A 0.3 kg camera behind a dome has to tilt between 15 and 45° below level, be clamped by hand and stop at both ends; one of these stands on each side of it, 120 a year. From the tilt axis, a bulkhead lies 58 mm aft, with two M3 threads 11 mm above and below the axis and 42.8 mm from the camera's centreline. The camera with its washers is 59.6 mm wide and turns on 4 mm shoulder screws; an M4 thumb screw on each side sits 20 mm from the axis, aft and 30° below the camera's own axis. Lamp cables pass 51 mm from the centreline, and the space is dry.

A bent sheet part needs no tooling at this volume and can be stiff enough for 0.3 kg. It is laser-cut from 2 mm 5052 aluminium, which bends well, and anodised black to keep stray light from the lens.

The arm is 34 mm high at the bulkhead and tapers toward the pivot. Its foot turns outward by 19 mm, which reaches the M3 screws and stays clear of the lamp cables.

A 4.2 mm hole takes the shoulder screw. The thumb screw runs in a curved slot, 4.4 mm wide, at 20 mm radius, whose ends are the stops. As the camera tilts from 15 to 45°, the thumb screw moves from 15° below the arm's centre line to 15° above it. The slot is therefore symmetrical, and the same piece, turned over, fits both sides.

The model, in CadQuery:

```python
"""Camera arm."""

import math
import cadquery as cq

SHEET, BEND_R = 2, 2
BULKHEAD_Y = 92
TILT_RANGE = (15, 45)
TILT_Y = 34
ARM_END, CLAMP_R, CLAMP_DIP = 7, 20, sum(TILT_RANGE) / 2  # the thumb screws lie so far under the camera's axis that their slots are centred in the arms
ARM_L = BULKHEAD_Y - TILT_Y
ARM_H, ARM_FOOT, ARM_SCREW_X, ARM_SCREW_PITCH = 34, 19, 13, 22
PIVOT_HOLE = 4.2
SLOT_W = 4.4
CLEARANCE = {2.5: 2.9, 3: 3.4, 4: 4.5, 5: 5.5, 6: 6.6}


def polar(radius, angle):
    return radius * math.cos(math.radians(angle)), radius * math.sin(math.radians(angle))


def bent_sheet():
    """Sheet bent to an L, with its foot at y = ARM_L."""
    points = [(0, -ARM_END), (SHEET, -ARM_END), (SHEET, ARM_L - SHEET), (ARM_FOOT, ARM_L - SHEET), (ARM_FOOT, ARM_L), (0, ARM_L)]
    return (
        cq.Workplane("XY")
        .polyline(points)
        .close()
        .extrude(ARM_H / 2, both=True)
        .edges("|Z and <X and >Y")
        .fillet(BEND_R + SHEET)
        .edges(cq.selectors.NearestToPointSelector((SHEET, ARM_L - SHEET, 0)))
        .fillet(BEND_R)
    )


def camera_arm_outline():
    """x runs aft from the tilt axis. The slot's ends stop the camera; it is centred, so one piece serves both sides."""
    half = ARM_H / 2
    points = [(-ARM_END, -ARM_END), (CLAMP_R, -half), (ARM_L, -half), (ARM_L, half), (CLAMP_R, half), (-ARM_END, ARM_END)]
    swing = TILT_RANGE[1] - CLAMP_DIP - math.degrees((SLOT_W - 4) / 2 / CLAMP_R)
    inner, outer = CLAMP_R - SLOT_W / 2, CLAMP_R + SLOT_W / 2
    pivot = cq.Workplane("YZ").circle(PIVOT_HOLE / 2).extrude(ARM_FOOT)
    slot = (
        cq.Workplane("YZ")
        .moveTo(*polar(outer, -swing))
        .threePointArc((outer, 0), polar(outer, swing))
        .tangentArcPoint(polar(inner, swing), relative=False)
        .threePointArc((inner, 0), polar(inner, -swing))
        .tangentArcPoint(polar(outer, -swing), relative=False)
        .close()
        .extrude(ARM_FOOT)
    )
    return (
        cq.Workplane("YZ")
        .polyline(points)
        .close()
        .extrude(ARM_FOOT)
        .edges("|X")
        .edges("not >Y")
        .fillet(ARM_END - 1)
        .cut(pivot)
        .cut(slot)
    )


arm = bent_sheet().intersect(camera_arm_outline())
screw_holes = (
    cq.Workplane("XZ", origin=(ARM_SCREW_X, ARM_L, 0))
    .pushPoints([(0, side * ARM_SCREW_PITCH / 2) for side in (1, -1)])
    .circle(CLEARANCE[3] / 2)
    .extrude(2 * SHEET)
)

result = arm.cut(screw_holes)
```
